The debris basket of a pool cleaner has a large window in each side wall, and this panel must cover it, pass about 3 m³ of water an hour and hold back sand of 0.15 mm. In the flat, the window is 124 mm high: 14 mm wide at the foot, 122 mm wide at 102 mm up and 126 mm wide at the top, with its front edge nearly upright and its rear edge sloping. The basket's plastic frame, 2.2 mm thick, is moulded round the panel's edge, and the right window mirrors the left; 60,000 panels are used a year.

Woven polyester with 100 micron openings stops the sand with a margin, stands pool water and can be moulded into a plastic frame. The window has about 97 cm², so 3 m³ an hour passes at only 9 cm/s.

The panel follows the window and laps it all round by 3 mm, or 2.6 mm at the top of the front edge. That gives the frame a band of cloth to hold, while most of the area stays open. It comes to about 130 mm high and 132 mm wide at the top. The corners are rounded, so that no sharp tip curls up when the plastic flows in.

A flat shape in 0.3 mm cloth is quickest to cut on a steel-rule die. Plain cloth is alike on both faces, so the panel is turned over for the other side and one die serves both.

The model, in build123d:

```python
"""Side mesh, in the flat. Y runs up the wall from the basket's foot, 16 mm below the window's foot, and X points to the front."""

from math import acos, cos, hypot, radians, sin, sqrt, tan
from build123d import *

LOW_DRAFT = tan(radians(0.6))  # the slight lean of the basket's walls above their knees
PUMP_Y = 79
BASKET_FOOT = (90, -54, -32, 62)  # half width, front, rear, z
BASKET_KNEES = (231, 196, 175)
CANISTER_WALL, MESH_T, MESH_LAP, NOTCH_R = 2.2, 0.3, 3, 49
WINDOW_FRAME, WINDOW_SILL, FRONT_WINDOW_TOP, SIDE_WINDOW_TOP, SLOPE_WINDOW_TOP = 10.5, 75, 148, 201, 168
BAY_FRAME = NOTCH_R + 12
BAY_WINDOW = (-16.5, 16.5, 181, 236, 2)
COLLAR_X, COLLAR_FRONT, COLLAR_REAR = 114, -77, 75
COLLAR_Z = 250


def corners(points, grow=0):
    """A counter-clockwise outline of (x, y) or (x, y, radius), moved outward by grow."""
    moved = []
    for a, b, c in zip([points[-1], *points], points, [*points[1:], points[0]]):
        p, u, v = Vector(*b[:2]), (Vector(*b[:2]) - Vector(*a[:2])).normalized(), (Vector(*c[:2]) - Vector(*b[:2])).normalized()
        turn = u.cross(v).Z
        if abs(turn) > 1e-9:
            radius = max(b[2] + grow * (1 if turn > 0 else -1), 0.3) if len(b) > 2 else 0
            moved.append((p + Vector(u.Y + v.Y, -u.X - v.X) * (grow / (1 + u.dot(v))), u, v, radius))
    return moved


def outline(points, grow=0):
    runs = []
    for p, u, v, radius in corners(points, grow):
        half = acos(u.dot(v)) / 2
        runs.append((p - u * radius * tan(half), p + (v - u).normalized() * radius * (1 / cos(half) - 1), p + v * radius * tan(half)))
    edges = []
    for (a, m, b), after in zip(runs, [*runs[1:], runs[0]]):
        edges += [Edge.make_three_point_arc(a, m, b)] if (a - b).length > 1e-6 else []
        edges += [Edge.make_line(b, after[0])] if (b - after[0]).length > 1e-6 else []
    return Wire(edges)


def both_sides(half):
    """The whole outline from its +X half."""
    return [*half, *((-p[0], *p[1:]) for p in half[::-1] if p[0])]


def oblong(x0, x1, y0, y1, radius=0):
    return [(x, y, radius)[: 3 if radius else 2] for x, y in ((x0, y0), (x1, y0), (x1, y1), (x0, y1))]


def polar(radius, angle, x=0, y=0):
    return x + radius * cos(radians(angle)), y + radius * sin(radians(angle))


def basket_knees(inset):
    """For the side, the front and the rear wall: how far out its knee lies, how high, and how the wall leans under it."""
    walls = []
    for low, high, knee in zip((BASKET_FOOT[0], -BASKET_FOOT[1], BASKET_FOOT[2]), (COLLAR_X, -COLLAR_FRONT, COLLAR_REAR), BASKET_KNEES):
        at_knee = high - CANISTER_WALL - LOW_DRAFT * (COLLAR_Z - knee)
        lean = (at_knee - low) / (knee - BASKET_FOOT[3])
        rise = inset * (hypot(1, lean) - 1) / (lean - LOW_DRAFT)
        walls.append((at_knee - inset + LOW_DRAFT * rise, knee + rise, lean))
    return walls


def basket_plan(z, inset):
    """The basket's half width, front and rear at a height. Each wall leans out from the foot, and then rises nearly upright."""
    half, front, rear = (out + (z - knee) * (lean if z < knee else LOW_DRAFT) for out, knee, lean in basket_knees(inset))
    return half, -front, rear


def front_window(lap=0):
    return both_sides([(basket_plan(z, WINDOW_FRAME - lap)[0], z, 2) for z in (WINDOW_SILL - lap, FRONT_WINDOW_TOP + lap)])


def side_window(lap=0):
    frame = WINDOW_FRAME - lap
    return [(basket_plan(z, frame)[k], z, 2) for k, z in ((1, WINDOW_SILL + 3 - lap), (2, WINDOW_SILL + 3 - lap), (2, basket_knees(frame)[2][1]), (2, SIDE_WINDOW_TOP + lap), (1, SIDE_WINDOW_TOP + lap))]


def slope_window(lap=0):
    """In plan. Its upper edge runs round a bay in the basket's rear wall."""
    low, high = ((basket_plan(z, WINDOW_FRAME - lap)[0], basket_plan(z, CANISTER_WALL)[2], 2) for z in (WINDOW_SILL - lap, SLOPE_WINDOW_TOP + lap))
    r = BAY_FRAME - lap
    return both_sides([low, high, (sqrt(r * r - (PUMP_Y - high[1]) ** 2), high[1], 2), *((*polar(r, angle, 0, PUMP_Y), 25) for angle in (-36, -58, -79))])


def basket_wall(k):
    """Where the mesh lies in the basket's left wall (0), its front (1), its rear slope (2) or the upright wall over that (3); its Y runs up the wall."""
    levels = BAY_WINDOW[2:4] if k == 3 else (BASKET_FOOT[3], SLOPE_WINDOW_TOP)
    low, high = (Vector(*((p[0], 0) if k == 0 else (0, p[min(k, 2)])), z) for z in levels for p in [basket_plan(z, CANISTER_WALL)])
    across = Vector([(0, -1, 0), (-1, 0, 0), (1, 0, 0), (1, 0, 0)][k])
    return Plane(low, x_dir=across, z_dir=across.cross(high - low)).offset(-MESH_T)


def mesh_outline(k):
    """A panel that laps the windows of that wall, in the flat."""
    wall = basket_wall(k)
    up = lambda z: (z - wall.origin.Z) / wall.y_dir.Z
    if k == 0:
        points = [(-y, up(z), r) for y, z, r in side_window(MESH_LAP)[::-1]]
    elif k == 1:
        points = [(x, up(z), r) for x, z, r in front_window(MESH_LAP)]
    elif k == 2:
        points = [(x, (y - wall.origin.Y) / wall.y_dir.Y, r) for x, y, r in slope_window(MESH_LAP)]
    else:
        points = [(p.X, up(p.Y), 2) for p, *_ in corners(oblong(*BAY_WINDOW), MESH_LAP)]
    return [(round(x, 1), round(y, 1), r) for x, y, r in points]


k = 0

with BuildPart() as panel:
    with BuildSketch():
        add(Face(outline(mesh_outline(k))))
    extrude(amount=MESH_T, dir=(0, 0, 1))

result = panel.part
```
